Neodymium magnets corrode once damp gets behind their coating. On a generator's rotor disc they need a lasting seal round their sides and over the edges of their glue joints. Heights are from the disc's face.

- Magnets: 24, each 80 mm radially, 40 mm across and 20 mm high, centred at radius 230 mm.
- Between them lies a 3 mm aluminium frame, from radius 184 to 295 mm. Its windows leave 0.5 mm round each magnet.
- Under the frame, nine tapped holes run right through each disc: six M12 and three M8 for the blades' bearings and springs in the rear disc, nine M6 for the cover in the front one. They are still empty at the pour, and their threads must stay clean.
- The frame's three screws, at radius 283 mm, have heads 9.5 mm across and must stay accessible.
- A still stator faces the magnets with only 2 mm of air, so nothing may stand above height 20 mm.
- The seal must not carry flux or eddy currents.
- Speed: up to 240 rpm.
- Rain-laden cooling air and frost for 20 years.
- Two discs per turbine, 600 a year.

Only a liquid can fill the gaps round 24 magnets that all differ slightly, so the seal is epoxy poured in place. Epoxy also neither conducts nor carries flux.

The disc lies level and the resin finds its own flat surface. It is poured 17 mm deep on the frame, which brings it flush with the pole faces. More would eat into the 2 mm of air; less would leave the magnets' upper edges bare.

Two rings contain the pour at its edges and are then drawn off. The inner one stands at the frame's bore, 368 mm, and leaves 6 mm of resin inside the magnets. The outer one, at 552 mm, leaves more than 5 mm over their corners and ends about 2 mm short of the screw heads.

The rings don't guard the tapped holes under the frame. Resin runs down the gaps beside the magnets, and three of the M12 holes for the blades' bearings lie right at such a gap. So before the magnets are glued, waxed set screws close all nine holes, flush with the disc's face. They are taken out from the back once the resin has set.

The resin grips each magnet on all four sides, so it also backs up the glue against the 70 N of centrifugal pull (0.48 kg x 0.23 m x 25² per s²).

CAD program (CadQuery, mm):

```python
"""Magnet potting. Resin, poured on the cage (the aluminium frame) and level with the pole faces: it seals the magnets' sides and glue lines.

z = 0 is the frame's upper face, 3 mm above the disc's face.
"""

import cadquery as cq

POLES = 24
MAGNET_R = 230
MAGNET_L = 80
MAGNET_W = 40
MAGNET_T = 20
CAGE_BORE = 368
CAGE_T = 3
POTTING_D = 552


def ring(outside, bore, height):
    return cq.Workplane("XY").circle(outside / 2).circle(bore / 2).extrude(height)


def make_magnet():
    return (
        cq.Workplane("XY")
        .box(MAGNET_L, MAGNET_W, MAGNET_T, centered=(True, True, False))
        .edges("|Z")
        .chamfer(1)
    )


magnet = make_magnet().val()
magnets = (
    cq.Workplane("XY", origin=(0, 0, -CAGE_T))
    .polarArray(MAGNET_R, 0, 360, POLES)
    .eachpoint(lambda place: magnet.moved(place), useLocalCoordinates=True)
)

result = ring(POTTING_D, CAGE_BORE, MAGNET_T - CAGE_T).cut(magnets)
```
